Two light beams watch the pallet on a rail-hung carrier and return from a reflector at its rear left leg. This part holds the reflector and shields it from pallets and hand trucks. Heights count from the floor, distances from the carrier's middle.

- Beams: 360 and 420 mm out, 579 mm high, arriving from the deck's side.
- Reflector: 90 x 96 x 8 mm, centre 390 mm out and 567 mm high; two M5 inserts, 80 mm apart in height. It must be adjustable sideways.
- Leg: leaning tube, 120 mm deep. Its outer face is 278 mm out at a height of 442 mm and 217 mm at 643 mm. Its deck-side face lies 13 mm nearer the deck than the reflector's.
- It must stand a 500 N shove at its outer edge.
- 120 a year.

The reflector sits behind the guard, seen from the deck, so a crooked pallet hits steel first. I fold 5 mm mild steel into a channel 235 mm high. Its lips are 46 mm deep and reach 33 mm past the reflector, which covers it above and below.

The beams pass through two upright slots, 10 x 58 mm, at 360 and 420 mm. Two level slots, 5.5 mm high and 70 mm long, hold the M5 screws and let the reflector slide sideways.

The inner edge is cut to the leg's slope and welded to it. The lips stop 5 to 10 mm short of the leg, so they needn't be fitted to its slanting face. There the web alone carries the shove: 500 N at 217 mm on about 210 x 5 mm gives 124 MPa, about half of yield.

The channel ends 465 mm out. Laser and two bends make it.

CAD program (OpenSCAD, mm):

```openscad
// Left reflector guard. The photocells see the reflector through the upright slots; it is screwed on through the level ones.
//
// z = 0 is its lower edge, 425 above the floor; x runs outward from the carrier's middle, and y = 0 is the face toward the deck.
// FORK_Z, GUARD_Z, REFLECTOR_Z and the height in leg_edge count from a level 100 above the floor.

$fn = 96;
eps = 0.01;

FORK_Z = 1047;
LEG = [60, 120, 4];
SPLAY = 17;
GUARD_TIP = 465;
GUARD_Z = 325;
GUARD_H = 235;
GUARD_T = 5;
GUARD_LIP = 46;
GUARD_R = 5;  // inner bend radius
CELL_XS = [360, 420];
REFLECTOR_Z = 467;
REFLECTOR = [90, 96, 8];
REFLECTOR_PITCH = 80;
GUARD_SLOT = [10, 58];
REFLECTOR_X = (CELL_XS[0] + CELL_XS[1]) / 2;
CLEAR_M5 = 5.5;
BOTH = [-1, 1];

// How far a leg's outer face is from the middle at that height.
function leg_edge(z) = LEG[0] / cos(SPLAY) + (FORK_Z - z) * tan(SPLAY);

// Area inside the bends' centres, running out past the lips.
module bend_core() {
    r = GUARD_R + GUARD_T;
    translate([-2 * GUARD_LIP, r])
        square([2 * GUARD_LIP - r, GUARD_H - 2 * r]);
}

// Section of bent sheet, open toward -x.
module folded() {
    intersection() {
        difference() {
            offset(r = GUARD_R + GUARD_T) bend_core();
            offset(r = GUARD_R) bend_core();
        }
        translate([-GUARD_LIP, -1])
            square([GUARD_LIP + 1, GUARD_H + 2]);
    }
}

// A channel that stands out from a leg on the +x side; its lips point to -y and stop short of the leg.
module guard() {
    clear = 3 * GUARD_T + 2;
    low = leg_edge(GUARD_Z + clear);
    high = leg_edge(GUARD_Z + GUARD_H - clear);
    intersection() {
        rotate([90, 0, 90])
            linear_extrude(GUARD_TIP + 1)
                folded();
        translate([0, 1, 0])
            rotate([90, 0, 0])
                linear_extrude(GUARD_LIP + 2)
                    polygon([
                        [low + 10, 0],
                        [GUARD_TIP, 0],
                        [GUARD_TIP, GUARD_H],
                        [high + 5, GUARD_H],
                        [high + 5, GUARD_H - clear],
                        [high, GUARD_H - clear],
                        [low, clear],
                        [low + 10, clear]
                    ]);
    }
}

// Slot along x, centred, with its overall length and width.
module slot(length, width) {
    hull()
        for (s = BOTH)
            translate([s * (length - width) / 2, 0])
                circle(d = width);
}

z = REFLECTOR_Z - GUARD_Z;

difference() {
    guard();
    translate([0, eps, 0])
        rotate([90, 0, 0])
            linear_extrude(GUARD_T + 2 * eps) {
                for (x = CELL_XS)
                    translate([x, z])
                        rotate(90)
                            slot(GUARD_SLOT[1], GUARD_SLOT[0]);
                for (s = BOTH)
                    translate([REFLECTOR_X, z + s * REFLECTOR_PITCH / 2])
                        slot(REFLECTOR[0] - 20, CLEAR_M5);
            }
}
```
